An aircraft's wing hangs on four M8 bolts, and each bolt needs a strong thread in the fuselage's side plate, which is 7075 aluminium only 2.28 mm thick. The bolt comes from outside and reaches 13.4 mm past the plate's outer face. It carries up to 4.6 kN across its axis at 3.8 g. On the inner side a frame tube lies 17 mm above the bolt's axis, and the fuel tank begins 22 mm in from the plate, so no spanner gets there. The wing comes off for repairs and long transport. The plate may be bored to suit. Forty-eight a year.

A thread cut in 2.28 mm of aluminium would strip, and a bare M8 bolt would press on it with 4,600/(8 × 2.28) = 252 MPa. A steel bush cures both.

Its 14 mm spigot fills the plate's thickness. Less its 0.3 mm chamfer it bears on 1.98 mm, which brings the pressure down to 4,600/(14 × 1.98) = 166 MPa. Behind the plate a flange of 20 mm diameter and 10 mm length takes the bolt's pull, as the bolt draws it against the inner face. Together they give 12.3 mm of M8 thread, one and a half diameters, and the bolt's tip just passes through.

The flange stays 7 mm below the frame tube and 12 mm from the tank. Its round form needs no spanner, since it is glued in before the tank goes in.

It is turned from 42CrMo4 and tapped, so the thread outlasts many removals, and zinc-plated against rust beside aluminium.

The part in CadQuery (millimetres):

```python
"""Wing bush. The plate's inner face is at z = 0, and z points outward, toward the bolt's head."""

import cadquery as cq

SHEET = 2.28

WING_BUSH = (14, 20, 10)  # spigot, flange, flange length
WING_BUSH_PROFILE = [
    (4, -WING_BUSH[2]),
    (WING_BUSH[1] / 2 - 0.5, -WING_BUSH[2]),
    (WING_BUSH[1] / 2, 0.5 - WING_BUSH[2]),
    (WING_BUSH[1] / 2, 0),
    (WING_BUSH[0] / 2, 0),
    (WING_BUSH[0] / 2, SHEET - 0.3),
    (WING_BUSH[0] / 2 - 0.3, SHEET),
    (4, SHEET),
]

result = (
    cq.Workplane("XZ")
    .polyline(WING_BUSH_PROFILE)
    .close()
    .revolve(360, (0, 0, 0), (0, 1, 0))
)
```
